This flexible piece joins the lower end of a thigh-mounted air muscle to the strap that holds it down. Ten a year, half for each leg.

Take the centre of the four M4 screws as datum, with y down along the muscle. The screws sit at ±21 across and ±11 along, in spacers of 7 mm diameter and 2.5 mm length. A metal bracket lies in front. A plate behind is 56 mm wide and runs from y = −24 to y = 40.

The muscle leans 17° from plumb, but the 25 mm holding strap hangs plumb. It is sewn on below the plate and needs 38 mm of seam.

The pull is 230 N in use and 1,000 N at worst, upward on the screws. The piece slides on the thigh over leggings.

The screws pull up while the strap pulls down 17° off the muscle's line. A straight strip would load one side of the clamp, so the patch has a head in line with the muscle and a tongue turned 17° to hang plumb.

It is doubled webbing, 3 mm thick, which the spacers let the screws squeeze to 2.5 mm. The head is 62 mm wide, 3 mm more than the plate on each side. It runs 23 mm past the upper screws, so the holes have cloth above them to resist tearing out.

The tongue is 30 mm wide and reaches 46 mm past the plate, room for the 25 mm strap and its 38 mm seam. At full pull it carries 1,000 / 30 = 33 N per mm of width.

The outline and four 7 mm holes are laser-cut in one go, which seals the edges. The patch is flat and alike on both faces, so turning it over serves the other leg.

The model, in CadQuery:

```python
"""Hip patch. Clamped between a hip muscle's lower bracket and its plate; turned over for the right side."""

import math
import cadquery as cq

PADDED = 3
ANCHOR_PITCH = (42, 22)
BACKING_ENDS = (-24, 40)  # from the middle of its screws: long, so that the bracket's tipping presses gently
SPACER_D = 7
HIP_LEAN = 17
HEAD_W, HEAD_START = 62, -34  # the cloth between a runner's bracket and its plate; it reaches 23 past the upper screws
PATCH_TONGUE, PATCH_TONGUE_W = 46, 30  # the hip tendon is sewn on it


def patch_outline():
    """The left hip patch, anticlockwise: a head along the leaning muscle, and a tongue that hangs plumb."""
    lean, x, end = math.radians(HIP_LEAN), HEAD_W / 2, BACKING_ENDS[1]
    tip = [(PATCH_TONGUE * math.sin(lean) + k * PATCH_TONGUE_W / 2 * math.cos(lean), end + PATCH_TONGUE * math.cos(lean) - k * PATCH_TONGUE_W / 2 * math.sin(lean), 2) for k in (1, -1)]
    return [(x, HEAD_START, 10), (x, end, 10), *tip, (-PATCH_TONGUE_W / 2, end + 6, 10), (-x, end + 2, 10), (-x, HEAD_START, 10)]


outline = patch_outline()
profile = cq.Workplane("XY").workplane(offset=-PADDED / 2)
for i, (x, y, radius) in enumerate(outline):
    corner = cq.Vector(x, y)
    to_last = (cq.Vector(*outline[i - 1][:2]) - corner).normalized()
    to_next = (cq.Vector(*outline[(i + 1) % len(outline)][:2]) - corner).normalized()
    half = to_last.getAngle(to_next) / 2
    start = corner + to_last * (radius / math.tan(half))
    middle = corner + (to_last + to_next).normalized() * (radius / math.sin(half) - radius)
    end = corner + to_next * (radius / math.tan(half))
    profile = profile.lineTo(start.x, start.y) if i else profile.moveTo(start.x, start.y)
    profile = profile.threePointArc((middle.x, middle.y), (end.x, end.y))

patch = profile.close().rarray(*ANCHOR_PITCH, 2, 2).circle(SPACER_D / 2).extrude(PADDED)

result = patch
```
